Inside a robot's torso, the front and back covers meet in a seam that runs over both shoulders to the neck. I need one hidden part that backs this seam and ties the covers to the neck cup. Through it hangs the torso, under 20 N. 200 a year.

Datum: the cup's mouth, on the neck's axis. The cup is 77 mm in outside diameter and reaches 82 below; the steel shoulder bar begins there.

The covers are ABS, 3 mm thick. Their outside measures:

| Below mouth | To each side | Front | Back |
|---|---|---|---|
| 13 | 44 | 43 | 43 |
| 25 | 62 | 47 | 51 |
| 40 | 99 | 57 | 63 |
| 56 | 130 | 69 | 75 |

The seam lies in the side-to-side plane through the axis. Its edges must stay flush.

The covers hug the cup at the top and spread away from it below, which leaves a wedge-shaped gap all round. No stock section fits that, so I print the part in PA12 powder straight from the covers' inner shape. At 200 a year a mould for it would not pay.

Along the shoulders it is a strip 24 mm wide and 2 mm thick, so about 12 mm lies under each cover and holds the two edges flush. It runs out to 124 mm on both sides and ends about 59 mm below the mouth, clear of the shoulder bar.

Round the neck the part becomes solid. Between 14 and 28 mm below the mouth it fills the wedge out to a diameter of 92 mm, so the covers' weight passes into the cup over a broad face. The bore is 77.3 mm. That leaves 0.15 mm for adhesive against the cup, and there is the same gap against the covers.

The model, in FreeCAD:

```python
"""Neck saddle. It backs both shoulder seams, and fills the wedge between neck socket and shell.

Heights count upward from the robot's waist: the cup's mouth lies at z = 322, on the neck's axis. The front is toward -y."""

import math
import FreeCAD as App
import Part
from FreeCAD import Vector

WALL = 3
LAP_BOND = 0.15
STRIP_W, STRIP_T = 24, 2  # a strip backs each seam and keeps its two edges flush
DRAFT = 1.5
TORSO_FRONT = [(-110, 119, 107, 2.05, 50, 0), (-75, 109, 101, 2.05, 50, 0), (-35, 102, 98, 2.05, 50, 0), (0, 99, 98, 2.05, 50, 0), (30, 101, 97, 2.1, 54, 1), (70, 109, 99, 2.2, 62, 4),
               (120, 120, 104, 2.3, 76, 9), (165, 130, 111, 2.4, 90, 10), (195, 139, 111, 2.4, 98, 8), (225, 143, 98, 2.4, 102, 3), (250, 140, 81, 2.4, 100, 0), (266, 130, 69, 2.3, 90, 0),
               (282, 99, 57, 2.1, 70, 0), (297, 62, 47, 2, 40, 0), (309, 44, 43, 2, 30, 0), (322, 42, 42, 2, 30, 0), (340, 42, 42, 2, 30, 0)]
BACK_DEPTHS = [130, 117, 106, 100, 95, 92, 93, 95, 95, 92, 84, 75, 63, 51, 43, 42, 42]
TORSO_BACK = [(h, half, back, n, 50, 0) for (h, half, _, n, _, _), back in zip(TORSO_FRONT, BACK_DEPTHS)]
CREASE_W = 20
SADDLE = (124, 255, 308)
SADDLE_RING = (92, 294)
SOCKET_D = 77


def even(rows, count):
    """So many rows at even steps, on curves that pass through the given ones and never overshoot them."""
    steps = [math.dist(a[:4], b[:4]) ** 0.8 for a, b in zip(rows, rows[1:])]
    rates = [[(v - u) / h for u, v in zip(a, b)] for a, b, h in zip(rows, rows[1:], steps)]
    slopes = [rates[0], *([2 * p * q / (p + q) if p * q > 0 else 0 for p, q in zip(a, b)] for a, b in zip(rates, rates[1:])), rates[-1]]
    out = []
    for i in range(count):
        s, k = i * sum(steps) / (count - 1), 0
        while k < len(steps) - 1 and s > steps[k]:
            s, k = s - steps[k], k + 1
        t, h = s / steps[k], steps[k]
        out.append([(1 + 2 * t) * (1 - t) ** 2 * a + t * (1 - t) ** 2 * h * p + t * t * (3 - 2 * t) * b + t * t * (t - 1) * h * q for a, b, p, q in zip(rows[k], rows[k + 1], slopes[k], slopes[k + 1])])
    return out


def arch(half, depth, n, count, draft=0.0):
    """Points (across, deep) of half a section, from side to side."""
    points = []
    for k in range(count):
        c, s = math.cos(math.pi * k / (count - 1)), abs(math.sin(math.pi * k / (count - 1)))
        reach = (abs(c) ** n + s ** n) ** (-1 / n)
        points.append(((half - depth * s * reach * math.tan(math.radians(draft))) * c * reach, depth * s * reach))
    return points


def sunk(sections, under):
    """The sections' points so far below the skin; the first and the last section stay flat."""
    out, last = [], len(sections) - 1
    for i, points in enumerate(sections):
        count, middle, moved = len(points), sum(points, Vector()) / len(points), []
        for k, point in enumerate(points):
            round_about = points[min(k + 1, count - 1)] - points[max(k - 1, 0)]
            normal = (sections[min(i + 1, last)][k] - sections[max(i - 1, 0)][k]).cross(round_about).normalize()
            moved.append(point - normal * (math.copysign(1, normal.dot(point - middle)) * under))
        if i in (0, last):
            square, centre = (points[0] - middle).cross(points[count // 4] - middle).normalize(), sum(moved, Vector()) / count
            moved = [p - square * (p - centre).dot(square) for p in moved]
        out.append(moved)
    return out


def slope(points, k):
    """How far a curve through the points advances for each of them, at the first, the last or one well between."""
    if k == 0:
        return (points[1] * 18 - points[0] * 11 - points[2] * 9 + points[3] * 2) / 6
    if k == len(points) - 1:
        return slope(points[::-1], 0) * -1
    return ((points[k + 1] - points[k - 1]) * 8 - points[k + 2] + points[k - 2]) / 12


def spline(points, first, last):
    """The smooth cubic through the points, one unit of parameter apart, with these slopes at its ends."""
    end = len(points) - 1
    rates, weights = [first], [0.0]
    for i in range(1, end):
        weight = 1 / (4 - weights[-1])
        rates.append(((points[i + 1] - points[i - 1]) * 3 - rates[-1]) * weight)
        weights.append(weight)
    slopes = [last]
    for rate, weight in zip(rates[::-1], weights[::-1]):
        slopes = [rate - slopes[0] * weight, *slopes]
    inner = [(points[i] + slopes[i] / 3) * 2 - (points[i + 1] - slopes[i + 1] / 3) for i in range(1, end)]
    poles = [points[0], points[0] + first / 3, *inner, points[-1] - last / 3, points[-1]]
    curve = Part.BSplineCurve()
    curve.buildFromPolesMultsKnots(poles, [4] + [1] * (end - 1) + [4], [float(i) for i in range(end + 1)], False, 3)
    return curve.toShape()


def half_body(arches, pull, under=0.0, past=0.0):
    """The solid through these arches, which rise along pull from the seam. past: how far it reaches beyond the seam."""
    wires = []
    for points in sunk(arches, under):
        for k in (0, -1):
            points[k] = points[k] - pull * ((points[k] - arches[0][0]).dot(pull) + past)
        middle = len(points) // 2
        quarters = [spline(points[k:k + middle + 1], slope(points, k), slope(points, k + middle)) for k in (0, middle)]
        wires.append(Part.Wire([*quarters, Part.LineSegment(points[-1], points[0]).toShape()]))
    return Part.makeLoft(wires, True, False, False, 8)


BACK = Vector(0, 1, 0)


def torso_arches(side):
    """side: -1 the chest, 1 the back."""
    return [[Vector(x, side * (y + crease * math.exp(-((abs(x) - at) / CREASE_W) ** 2) * min(2 * y / depth, 1)), h) for x, y in arch(half, depth, n, 29, DRAFT)]
            for h, half, depth, n, at, crease in even(TORSO_FRONT if side < 0 else TORSO_BACK, 46)]


def torso_body(side, under=0.0, past=0.0):
    return half_body(torso_arches(side), BACK * side, under, past)


def torso_lining(side, strip, ring):
    """What lies against the inside of chest or back: a layer within the strip, and all of it within the ring."""
    layer = strip.cut(torso_body(side, WALL + LAP_BOND + STRIP_T, 1))
    return torso_body(side, WALL + LAP_BOND).common(layer.fuse(ring))


(half, low, high), (ring_d, ring_low) = SADDLE, SADDLE_RING
strip = Part.makeBox(2 * half, STRIP_W, high - low, Vector(-half, -STRIP_W / 2, low))
ring = Part.makeCylinder(ring_d / 2, high - ring_low, Vector(0, 0, ring_low))
chest, back = [torso_lining(side, strip, ring) for side in (-1, 1)]
socket = Part.makeCylinder((SOCKET_D + 2 * LAP_BOND) / 2, 2000, Vector(0, 0, -1000))

result = chest.fuse(back).cut(socket).removeSplitter()
Part.show(result)
```
